We need a two-unit building block for a toy on a 15 mm grid, 40,000 a year. Measure from the centre of its base.

It has two jobs. Standing, it plugs into a base plate slot (3 mm mouth, 4 mm channel, 3 mm skin). There it anchors a motor whose pin enters one side 18.5 mm up. A belt pulls that motor with 4 N, shared with two other pins.

Lying down, it is the crossbar of a tower. Two posts' pins enter one side at 7.5 and 22.5 mm from the base, and two hinges plug in at the same places on the opposite side, one by its pin and one by a 15 mm strip of the same section. A push button's pin enters a third side at 15 mm. The paddle on the hinges can be pushed with 1.6 N, about 45 mm above the bar.

All these pins have a 4.06 mm round head, a 2.9 mm neck and a height of 2.8 mm. Children push the joints together and pull them apart, indoors.

Pins arrive on several sides and at different heights, so each of the four sides has a groove over the full 30 mm: 4 mm round, with a 3 mm mouth, centred 2.2 mm deep. A pin can then stop anywhere along it. A cross groove in the top adds one more place to build on. The block's own pin has the same mushroom section in both directions, so it slides into a groove either way.

PA6 is tough enough for lips that are sprung open again and again. The side grooves draw lengthwise, as the mould opens, and slides form the cross groove and the pin's undercut; 40,000 a year carries that tool.

Solid, the middle would be thick and would sink. A tapered core hole, 2.3 to 2.9 mm wide, runs from the top to 2 mm above the base and leaves about 2 mm of plastic to each groove. The upright edges are rounded by 0.4 mm for the hand.

The model, in OpenSCAD:

```openscad
// Block 30.

$fn = 96;

GRID = 15;
HALF = GRID / 2;
GROOVE_D = 4;
MOUTH = 3;
GROOVE_AXIS = 2.2;
// the undercut holds the pin and friction its place; the moulds are cut steel-safe and tuned against gauges to 0.02
PIN_D = 4.06;
PIN_NECK = 2.9;
PIN_H = 2.8;
EDGE = 0.4;
BLOCK_CORE = 3;  // core hole
GIRDER_WALL = 2;

length = 2 * GRID;
eps = 0.01;

// Section of a groove or pin, below a face at y = 0; the neck rises eps past the face.
module lobe(d, neck, depth) {
    intersection() {
        union() {
            translate([0, -GROOVE_AXIS]) circle(d = d);
            translate([-neck / 2, -GROOVE_AXIS]) square([neck, GROOVE_AXIS + eps]);
        }
        translate([-d, -depth]) square([2 * d, depth + eps]);
    }
}

// The room of a groove along y, below a face at z = 0.
module groove(length) {
    rotate([90, 0, 0])
        linear_extrude(length + 2 * eps, center = true)
            lobe(GROOVE_D, MOUTH, GROOVE_AXIS + GROOVE_D);
}

// The mushroom pin, below a face at z = 0.
module pin() {
    intersection_for(turn = [0, 90])
        rotate([90, 0, turn])
            linear_extrude(2 * PIN_D, center = true)
                lobe(PIN_D, PIN_NECK, PIN_H);
}

// A box on z = 0; edge rounds its upright edges.
module brick(x, y, z, edge) {
    linear_extrude(z)
        offset(r = edge) offset(delta = -edge)
            square([x, y], center = true);
}

module side_grooves(low, high) {
    for (turn = [0:90:270])
        rotate([0, 0, turn])
            translate([0, -HALF, (low + high) / 2])
                rotate([90, 0, 0])
                    groove(high - low);
}

module cross_groove(length) {
    translate([0, 0, length]) rotate([0, 0, 90]) groove(GRID);
}

difference() {
    brick(GRID, GRID, length, EDGE);
    side_grooves(0, length);
    cross_groove(length);
    translate([0, 0, GIRDER_WALL])
        cylinder(h = length - GIRDER_WALL, r1 = BLOCK_CORE / 2 - 0.35, r2 = BLOCK_CORE / 2 - 0.05);
}
pin();
```
